A household robot drives on tiles, wood and rugs and climbs bevelled door sills. It needs a tyre that grips on all of them, and the same piece must serve left and right.

- Datum: the wheel's middle plane and axis. The axle stands 33 mm above the floor.
- The wheel's rim is 60.2 mm across, 18 mm wide and about 2 mm thick.
- The rim has six slots, 4.05 mm wide and 60 degrees apart, from 3 mm on one side of the middle to the open edge on the other.
- The housing leaves a radius of 35 mm and a width of 19 mm.
- Each tyre carries up to 14 N and drives with up to 0.55 N·m.
- Floors may be damp.
- Make 100,000 a year.

The axle's height fixes the outer radius at 33 mm. TPE grips like rubber yet runs on ordinary injection presses, which suits 100,000 a year.

The tread has 26 blocks on each side, 1.3 mm high, in a chevron. The two sides are staggered by half a pitch. Each block is 5.8 mm long in an 8 mm pitch, so one side always touches the floor and the tyre runs smoothly.

Under the tread the ring is only 1.6 mm thick. Such a thin ring can fold inward and peel out of the tread's undercuts, so the mould needs no slides round the outside.

Six keys, 4 × 6 mm, enter the rim's slots. If adhesive lets go, each carries 0.55 / 0.03 / 6 = 3 N. They stand 1.7 mm inward and end within the rim. The keys are centred on the width, so the tyre fits either way round.

CAD program (build123d, mm):

```python
"""Tyre."""

import math
from build123d import *

SIDES = (1, -1)  # of the middle plane
DRAFT = 0.6
TYRE_R = 33
TYRE_W = 18
TREAD = 1.3
TREAD_BLOCKS = 26
HUB_R = 30.1
TYRE_KEY = (4, 6)
TYRE_KEYS = 6
ADD = Mode.ADD
KEEP = Mode.INTERSECT


def rect(x0, x1, y0, y1, r=0):
    with BuildSketch() as sketch:
        with Locations(((x0 + x1) / 2, (y0 + y1) / 2)):
            RectangleRounded(abs(x1 - x0), abs(y1 - y0), r) if r else Rectangle(abs(x1 - x0), abs(y1 - y0))
    return sketch.face()


def around(at, w, l, r=0):
    return rect(at[0] - w / 2, at[0] + w / 2, at[1] - l / 2, at[1] + l / 2, r)


def poly(*corners):
    """A closed outline. A corner (x, y, r) is rounded."""
    with BuildSketch() as sketch:
        area = sum(a[0] * b[1] - b[0] * a[1] for a, b in zip(corners, corners[1:] + corners[:1]))
        Polygon(*[c[:2] for c in (corners if area > 0 else corners[::-1])], align=None)
        for x, y, r in (c for c in corners if len(c) == 3):
            fillet(sketch.vertices().sort_by_distance((x, y, 0))[0], r)
    return sketch.face()


def drawn(outline, start, end, along="z", draft=DRAFT):
    """An outline, in (x, y), (y, z) or (x, z), drawn from start to end along the third axis and leaning in by the draft. Walls to 3 mm go without the usual one."""
    plane = {"z": Plane.XY.offset(start), "x": Plane.YZ.offset(start), "y": Plane.XZ.offset(-start)}[along]
    way = Vector(*(math.copysign(1, end - start) * (along == k) for k in "xyz"))
    solid = Solid.extrude(plane * outline, way * abs(end - start))
    if draft and (abs(end - start) > 3 or draft != DRAFT):
        flanks = [f for f in solid.faces() if abs(f.normal_at().dot(way)) < 0.5]
        solid = solid.draft(flanks, Plane(plane.origin, z_dir=way), draft)
    return solid


def pad(outlines, start, end, along="z", draft=DRAFT, mode=ADD, at=(Location(),)):
    outlines = outlines if isinstance(outlines, list) else [outlines]
    add([place * drawn(o, start, end, along, draft) for o in outlines for place in at], mode=mode)


def spun(profile, span=None):
    """A profile in (radius, z) turned about z, all round or between two angles from -y."""
    first, last = span or (180, 540)
    return Solid.revolve(Rot(0, 0, first - 90) * (Plane.XZ * poly(*profile)), last - first, Axis.Z)


def turned(profile, places=((0, 0),), span=None, mode=ADD):
    add([Pos(*at) * spun(profile, span) for at in places], mode=mode)


KEY_PLACES = [Rot(0, 0, 360 * (k + 0.5) / TYRE_KEYS) for k in range(TYRE_KEYS)]

half, root, pitch = TYRE_W / 2, TYRE_R - TREAD, 2 * math.pi * TYRE_R / TREAD_BLOCKS
long, sweep = pitch - 2.2, 3.4
chevron = poly((-1.2, 0.6), (sweep - 1, 5.4), (sweep - 1, half + 1), (sweep - 1 + long, half + 1), (sweep - 1 + long, 5), (long - 1.2, 0.6), (long / 2 - 2.6, -1.2))
with BuildPart() as tread:
    pad(chevron, root - 1.2, TYRE_R + 1, "x", 0, at=[Rot(0, 0, 360 * k / TREAD_BLOCKS) for k in range(TREAD_BLOCKS)])
    pad(chevron.mirror(Plane.XZ), root - 1.2, TYRE_R + 1, "x", 0, at=[Rot(0, 0, 360 * (k + 0.5) / TREAD_BLOCKS) for k in range(TREAD_BLOCKS)])
    turned([(root - 1, -half), (TYRE_R - 0.8, -half), (TYRE_R, 2.5 - half), (TYRE_R, half - 2.5), (TYRE_R - 0.8, half), (root - 1, half)], mode=KEEP)
with BuildPart() as part:
    turned([(HUB_R + 0.11, -half), (root, -half), (root, half), (HUB_R + 0.11, half), (HUB_R + 0.02, 0)])
    for s in SIDES:
        pad(around((HUB_R - 0.5, 0), 2.4, TYRE_KEY[0]), 0, s * TYRE_KEY[1] / 2, at=KEY_PLACES)
    add(tread.part)

result = part.part
```
